Two levelling rods of a palletizing robot meet at this link, which turns freely on a stub beside the elbow and passes the turret's level on to the wrist. Take the elbow axis and the arm's centre plane as datum. The stub's 60 mm journal carries two 60 × 95 × 23 taper roller bearings, from 296 to 372 mm out. The top rod's pin is 394 ahead and 355 up, with two 50 × 80 × 20 bearings from 301 to 351 out; that rod's own eye ends at 289. The rear rod needs a fixed 50 mm pin, 504 behind and 194 up, with a 45 mm shank and an M16 draw-in screw; its eye starts 368 out. The rods pull with up to 10 and 9 kN, in directions that swing with the arms, in stone dust. We need 150 a year.

The rods load the link mostly in its own plane with a moment of a few kN m at most, so what counts is that the three axes stay parallel. I cast it flat in ductile iron: a 14 mm web inside a rim 58 mm deep. A solid plate of that depth would only add weight at the elbow.

The hub is 108 long and the front housing 90. Each has its two bearing seats bored against a rib, with the outer seat deeper, so that a cover can close it over the pin's end. Grease enters just under those covers and passes both bearings on its way to the seal at the other side. The rear corner is a plain boss 70 long with a 50 mm seat, and the M16 screw draws the pin in from behind. The front housing starts at 291, which leaves 2 mm to the top rod. Blends of 20 mm lead the web into hub and housing.

The model, in build123d:

```python
"""Triangle."""

import math
from functools import cache
from typing import NamedTuple
from build123d import *

class Hub(NamedTuple):
    """A circle that an outline wraps."""
    x: float
    z: float
    r: float


class Cut(NamedTuple):
    """A machined feature. It starts on the plane, whose z points out of the metal."""
    kind: str  # face, spigot, seat, mill, slot, room (cored), drill, ream or tap
    plane: Plane
    d: float  # or the width and height of a square face or a slot
    depth: float
    spots: tuple = ((0, 0),)
    inner: float = 0  # the opening that a face or a floor surrounds; the shoulder round a spigot
    through: bool = False
    fine: float = 0  # the pitch of a fine thread
    jigged: bool = False  # made with a twist drill in a jig, and reamed to the bottom
    lead: tuple = (1, 45)  # a seat's lead-in: depth, and angle to the axis


def polar(r, angle, about=(0, 0)):
    return about[0] + r * math.cos(math.radians(angle)), about[1] + r * math.sin(math.radians(angle))


def ring(r, count, first=0):
    return tuple(polar(r, first + 360 * k / count) for k in range(count))


def left(y, at=(0, 0)):
    """The plane at y that faces the robot's left; its own y is up."""
    return Plane((at[0], y, at[1]), x_dir=(1, 0, 0), z_dir=(0, -1, 0))


def right(y, at=(0, 0)):
    return Plane((at[0], y, at[1]), x_dir=(-1, 0, 0), z_dir=(0, 1, 0))


def down(z, at=(0, 0)):
    return Plane((*at, z), x_dir=(1, 0, 0), z_dir=(0, 0, -1))


EAR = polar(540, 21)  # rear corner, which holds the rear rod's pin
HORN = polar(530, 138)  # front housing, for the top rod's pin
DRAFT = 1.2
PRESS = 0.03
SNUG = 0.02
DRILL_POINT, JIG_POINT = 140, 118
PITCH = {3: 0.5, 4: 0.7, 5: 0.8, 6: 1, 8: 1.25, 10: 1.5, 12: 1.75, 16: 2, 20: 2.5}
TAP_DRILL = {3: 2.5, 4: 3.3, 5: 4.2, 6: 5, 8: 6.8, 10: 8.5, 12: 10.2, 16: 14, 20: 17.5}
CLEAR = {3: 3.4, 4: 4.5, 5: 5.5, 6: 6.6, 8: 9, 10: 11, 12: 13.5, 16: 17.5}
GREASE_THREAD, GREASE_PITCH, GREASE_DEPTH, GREASE_WAY = 8, 1, 12, 5  # for DIN 71412 nipples and DIN 906 plugs


class Bearing(NamedTuple):
    """Taper roller bearing to ISO 355, with the lip seal that shares its bore."""
    bore: float
    outside: float
    width: float
    cup: float
    track: float  # the seal's shaft
    seal: float  # the seal's width
    depth: float  # of the seat in the housing
    shoulder: float  # bore of the rib between two cups
    abutment: float  # DIN 5418: the largest ring at the cone's small end that clears the cage

    @property
    def journal(self):
        return self.bore - SNUG

    @property
    def spacer(self):
        """Inside and outside of the ring between two cones."""
        return self.bore + 0.4, self.abutment


SMALL = Bearing(50, 80, 20, 15.5, 60, 8, 30, 72, 56)  # 32010 X
MEDIUM = Bearing(60, 95, 23, 17.5, 72, 10, 34, 86, 67)  # 32012 X


def rim(at, r, angle, y):
    """The plane that touches a boss at that angle."""
    (x, z), (nx, nz) = polar(r, angle, at), polar(1, angle)
    return Plane((x, y, z), x_dir=(0, 1, 0), z_dir=(nx, 0, nz))


EYE_R, EYE_WIDTH, HOUSING_R, HOUSING_WIDTH = 52, 70, 56, 90
TRIANGLE = (Hub(0, 0, 73), (125, -16, 200), Hub(*EAR, 52), (300, 279, 600), (116, 296, 900), (-300, 371, 100), Hub(*HORN, 54))
TRIANGLE_PANEL = ((-70, 40, 20), (-30, 100, 60), (75, 85, 70), (112, 8, 20), (412, 130, 20), (412, 250, 25), (116, 280, 900), (-285, 350, 10), (-332, 256, 30))
TRIANGLE_Y, TRIANGLE_WEB, PANEL_DEPTH = (-306, -366), 14, 7
TRIANGLE_HUB, TRIANGLE_HUB_R, TRIANGLE_TOP, TRIANGLE_BACK = (-285, -393), 75, -291, -296
TRIANGLE_EYE, TRIANGLE_BLEND = ((-297, 340), (-312, 316)), 20
PIN_SHANK = 45
PIN_WEB = 62
COVER_SCREWS = ring(48, 6, 30)
HUB_SCREWS = ring(64, 6, 20)
STUB_JOURNAL = 76
LINK_WAY, LINK_THREAD, HUB_NIPPLE, HOUSING_NIPPLE = 3, 7, 9, 22


def outline(points):
    """A closed outline, counter-clockwise. (x, y) is a sharp corner, (x, y, r) a rounded one."""
    radii = [p.r if isinstance(p, Hub) else 0 for p in points]
    runs = []
    for k, point in enumerate(points):
        n = (k + 1) % len(points)
        a, b = Vector(*point[:2]), Vector(*points[n][:2])
        way = (b - a).normalized().rotate(Axis.Z, math.degrees(math.asin((radii[k] - radii[n]) / (b - a).length)))
        out = Vector(way.Y, -way.X)
        runs.append([a + out * radii[k], b + out * radii[n], way])
    arcs = []
    for k, point in enumerate(points):
        before, after = runs[k - 1], runs[k]
        if len(point) == 3:
            if not radii[k]:
                trim = point[2] * math.tan(math.radians(before[2].get_angle(after[2])) / 2)
                before[1], after[0] = before[1] - before[2] * trim, after[0] + after[2] * trim
            arcs.append(Edge.make_tangent_arc(before[1], before[2], after[0]))
    face = Face(Wire([*(Edge.make_line(a, b) for a, b, _ in runs), *arcs]))
    return face if face.normal_at().Z > 0 else -face


def inset(face, by):
    return Face(face.outer_wire().offset_2d(-by)) if by else face


def slab(face, y0, y1, edge=0, draft=DRAFT):
    """A side outline drawn from y0 out to y1, with draft; its far edge is rounded."""
    with BuildPart() as body:
        extrude(left(y0) * face, abs(y1 - y0), dir=(0, y1 - y0, 0), taper=draft)
        if edge:
            fillet(body.faces().sort_by(Axis.Y)[0 if y1 < y0 else -1].edges(), edge)
    return body.part


def plate(face, y0, y1, edge=0, parting=None):
    """The same, drafted both ways from a parting."""
    middle = (y0 + y1) / 2 if parting is None else parting
    return slab(face, middle, y0, edge) + slab(face, middle, y1, edge)


def boss(at, r, y0, y1, edge=2):
    """A round boss from y0 out to its face at y1, where its radius is r."""
    length = abs(y1 - y0)
    with BuildPart((left if y1 < y0 else right)(y0, at)) as body:
        Cone(r + length * math.tan(math.radians(DRAFT)), r, length, align=(Align.CENTER, Align.CENTER, Align.MIN))
        if edge:
            fillet(body.faces().sort_by(Axis.Y)[0 if y1 < y0 else -1].edges(), edge)
    return body.part


def eye(at, r, y0, y1, parting, edge=2):
    """A boss with a face at each end and its widest line on the parting."""
    longer = max(abs(y0 - parting), abs(y1 - parting))
    slope = math.tan(math.radians(DRAFT))
    a, b = (boss(at, r + (longer - abs(y - parting)) * slope, parting, y, edge) for y in (y0, y1))
    return a + b


def cove(r, size):
    """The blend round the foot of a boss of that radius, which stands on z = 0; its edges run out just inside the metal."""
    wall, floor = r - 0.2, -0.2
    return turned([(r - 4, -3), (r + size + 1, -3), (r + size + 1, floor), (wall, floor, size), (wall, size + 1), (r - 4, size + 1)])


def boss_blend(at, r, y, way, size, flank):
    """The same on a flank at y that looks that way, as far as the flank's outline goes."""
    return cove(r, size).moved((left if way < 0 else right)(y, at).location) & slab(flank, y - 3 * way, y + way * (size + 2), draft=8)


def prism(face, plane, length):
    with BuildPart() as body:
        extrude(plane * face, length, dir=plane.z_dir)
    return body.part


def turned(profile):
    """A body of revolution about z, from (radius, z) corners."""
    with BuildPart() as body:
        revolve(Plane.XZ * outline(profile), Axis.Z)
    return body.part


def oblong(a, b, width):
    return outline((Hub(*a, width / 2), Hub(*b, width / 2)))


def face_off(plane, d, inner=0, spots=((0, 0),)):
    return Cut("face", plane, d, 0, spots, inner)


def tapped(plane, m, depth, spots=((0, 0),), through=False):
    return Cut("tap", plane, m, depth, spots, through=through)


def grease_hole(plane, depth=GREASE_DEPTH, spot=(0, 0), through=False):
    return Cut("tap", plane, GREASE_THREAD, depth, (spot,), through=through, fine=GREASE_PITCH)


def drilled(plane, d, depth, spots=((0, 0),), through=True):
    return Cut("drill", plane, d, depth, spots, through=through)


def greasing(at, r, angle, y, bore):
    """A nipple's thread in a link's eye, and the way on into a bore of that size."""
    face, wall = rim(at, r, angle, y), r - bore / 2 + 2
    return [grease_hole(face, LINK_THREAD), drilled(face, GREASE_WAY if wall > 10 * LINK_WAY else LINK_WAY, wall)]


def thread_pitch(cut):
    return cut.fine or PITCH.get(cut.d, 1)


def drill_depth(cut):
    """How deep the drill's full diameter goes."""
    if cut.through or cut.jigged:
        return cut.depth
    return cut.depth + {"tap": 3 * thread_pitch(cut), "ream": 2}.get(cut.kind, 0)


def drill_size(cut):
    return {"tap": cut.d - cut.fine if cut.fine else TAP_DRILL.get(cut.d), "ream": cut.d - 0.2}.get(cut.kind, cut.d)


def hollow_of(cut):
    """What one feature takes away, below z = 0."""
    if cut.kind == "slot":
        end = (cut.d[0] - cut.d[1]) / 2
        return prism(oblong((-end, 0), (end, 0), cut.d[1]), down(0), cut.depth)
    r, depth = cut.d / 2, cut.depth
    if cut.kind == "seat":
        wall = [(r, -depth), (r, -cut.lead[0]), (r + cut.lead[0] * math.tan(math.radians(cut.lead[1])), 0)]
    elif cut.kind in ("mill", "room") or cut.through:
        wall = [(r, -depth), (r, 0)]
    else:
        core, deep = drill_size(cut) / 2, drill_depth(cut)
        tip = deep + core / math.tan(math.radians((JIG_POINT if cut.jigged else DRILL_POINT) / 2))
        return turned(list(dict.fromkeys([(0, -tip), (core, -deep), (core, -depth), (r, -depth), (r, 0), (0, 0)])))
    return turned([(0, -depth), *wall, (0, 0)])


def machined(cuts):
    """The solids that a list of features takes away."""
    shapes = [(cut, hollow_of(cut).solid()) for cut in cuts if cut.kind not in ("face", "spigot")]
    return [shape.moved(cut.plane.location * Location(spot)) for cut, shape in shapes for spot in cut.spots]


def bearing_seats(bearing, at, y0, y1, r, depth=None):
    """Seats for two bearings back to back in a housing from y0 (right) to y1 (left); the left one may lie deeper."""
    a, b, depth = right(y0, at), left(y1, at), depth or bearing.depth
    return [face_off(a, 2 * r, bearing.outside), Cut("seat", a, bearing.outside - PRESS, bearing.depth, inner=bearing.shoulder),
            face_off(b, 2 * r, bearing.outside), Cut("seat", b, bearing.outside - PRESS, depth, inner=bearing.shoulder),
            Cut("room", b.offset(-depth), bearing.shoulder, y0 - y1 - depth - bearing.depth)]


def pin_seat(plane, r, length):
    """Seat for a rod pin, which a screw draws in from behind, through a boss of that length."""
    back = Plane(plane.offset(-length).origin, x_dir=-plane.x_dir, z_dir=-plane.z_dir)
    return [face_off(plane, 2 * r, SMALL.bore), Cut("seat", plane, SMALL.bore, PIN_SHANK + 1), drilled(plane.offset(-PIN_SHANK - 1), CLEAR[16], PIN_WEB - PIN_SHANK - 1),
            Cut("room", back, 44, length - PIN_WEB), face_off(back.offset(PIN_WEB - length), 28)]


DEEP_SEAT = SMALL.depth + HOUSING_WIDTH - EYE_WIDTH
TRIANGLE_PARTING = TRIANGLE_Y[1] + PANEL_DEPTH + TRIANGLE_WEB


@cache
def triangle_casting():
    inner, outer = TRIANGLE_Y
    with BuildPart() as link:
        add(plate(outline(TRIANGLE), inner, outer + 2, 5, TRIANGLE_PARTING))
        add(slab(outline(TRIANGLE_PANEL), outer, outer + PANEL_DEPTH + 2, 3, draft=20), mode=Mode.SUBTRACT)
        add(slab(outline(TRIANGLE_PANEL), inner + 1, TRIANGLE_PARTING + 2, 6, draft=3), mode=Mode.SUBTRACT)
        add([eye((0, 0), TRIANGLE_HUB_R, *TRIANGLE_HUB, TRIANGLE_PARTING), eye(HORN, HOUSING_R, TRIANGLE_TOP, TRIANGLE_TOP - HOUSING_WIDTH, TRIANGLE_PARTING),
             eye(EAR, EYE_R + 2, TRIANGLE_BACK, outer, TRIANGLE_PARTING), slab(oblong(*TRIANGLE_EYE, 26), outer + 14, outer - 14, 2)])
        add([boss_blend(at, r, outer + PANEL_DEPTH + 2, -1, TRIANGLE_BLEND, inset(outline(TRIANGLE), 5)) for at, r in (((0, 0), TRIANGLE_HUB_R), (HORN, HOUSING_R))])
    return link.part


HUB_SPACER = STUB_JOURNAL - 2 * MEDIUM.width
HUB_SEAT = TRIANGLE_HUB[0] - TRIANGLE_HUB[1] - MEDIUM.depth - HUB_SPACER
TRIANGLE_CUTS = [
    *bearing_seats(MEDIUM, (0, 0), *TRIANGLE_HUB, TRIANGLE_HUB_R - 2, HUB_SEAT), tapped(left(TRIANGLE_HUB[1]), 5, 13, HUB_SCREWS),
    *bearing_seats(SMALL, HORN, TRIANGLE_TOP, TRIANGLE_TOP - HOUSING_WIDTH, HOUSING_R - 2, DEEP_SEAT), tapped(left(TRIANGLE_TOP - HOUSING_WIDTH, HORN), 5, 13, COVER_SCREWS),
    *pin_seat(left(TRIANGLE_Y[1], EAR), EYE_R, TRIANGLE_BACK - TRIANGLE_Y[1]), tapped(left(TRIANGLE_Y[1] - 14), 8, 14, TRIANGLE_EYE[:1]),
    *greasing((0, 0), TRIANGLE_HUB_R + 1, 350, TRIANGLE_HUB[1] + HUB_NIPPLE, MEDIUM.outside), *greasing(HORN, HOUSING_R + 1, 70, TRIANGLE_TOP - HOUSING_WIDTH + HOUSING_NIPPLE, SMALL.outside)]

with BuildPart() as link:
    add(triangle_casting())
    add(machined(TRIANGLE_CUTS), mode=Mode.SUBTRACT)

result = link.part
```
